- Stiffens the corners between a grapple lid's rib and its two cross tubes, without closing the opening between them.
- Datum: the rib's flat side, at the front tube.
- Front tube 48.3 mm round; rear tube 50 mm square. The gap between their facing sides is 355 mm.
- The next rib is 401 mm away and needs the same bracing.
- When the lid clamps, a cylinder pushes the front tube's middle forward with 26 kN while hinges hold the outer ribs. A tube's end then turns against the rib with up to 1.7 kNm.
- Beside the middle rib, a 10 mm cylinder bracket stands on this part, 18 to 28 mm from the rib and up to 29 mm behind the front tube.
- 200,000 clamps; welded; outdoors.
- Volume: 4,800 a year.

A rib of plain plate bends sideways too easily to hold the tubes' ends, so they would work as if hinged there, with twice the bending at mid-span. Separate corner plates would help, but each would end in a weld on the bare rib. I join the two corners with a strip, so one piece runs the full 355 mm from tube to tube.

It is 8 mm S355, laser cut. The strip is 30 mm wide and grows to 85 mm at each tube. The change starts 70 mm from the tube and has a 50 mm radius, which spreads the stress at the inner corner. At the tubes it runs out in a blunt toe 4 mm high: low, so that the stiffness fades gradually, but with enough metal to take a weld.

Even at its narrowest, the strip reaches past the bracket's outer face at 28 mm, so the bracket stands wholly on it. Powder coat follows with the lid.

CAD program (CadQuery, mm):

```python
"""Window gusset. The edge x = 0 lies on the rib, its ends on the two tubes.

y runs rearward from the lid's hinge axis, so the brief's datum, at the front tube, is at y = -455.85.
"""

import cadquery as cq

REAR = 50
REAR_AT = (-76, -12)
PIPE = 48.3
PIPE_AT = (-480, -26)
WINDOW_T = 8
WINDOW_TOE = 4
WINDOW_W, WINDOW_STRIP, WINDOW_CORNER, WINDOW_R = 85, 30, 70, 50  # the radius spreads the cylinder's push round the inner corners

rear, front = REAR_AT[0] - REAR / 2, PIPE_AT[0] + PIPE / 2
gusset = (
    cq.Workplane("XY")
    .polyline([
        (0, rear), (0, front), (WINDOW_W, front), (WINDOW_W, front + WINDOW_TOE), (WINDOW_STRIP, front + WINDOW_CORNER),
        (WINDOW_STRIP, rear - WINDOW_CORNER), (WINDOW_W, rear - WINDOW_TOE), (WINDOW_W, rear),
    ])
    .close()
    .extrude(WINDOW_T / 2, both=True)
    .edges("|Z").edges(">>X[1]")  # the two inner corners
    .fillet(WINDOW_R)
)

result = gusset
```
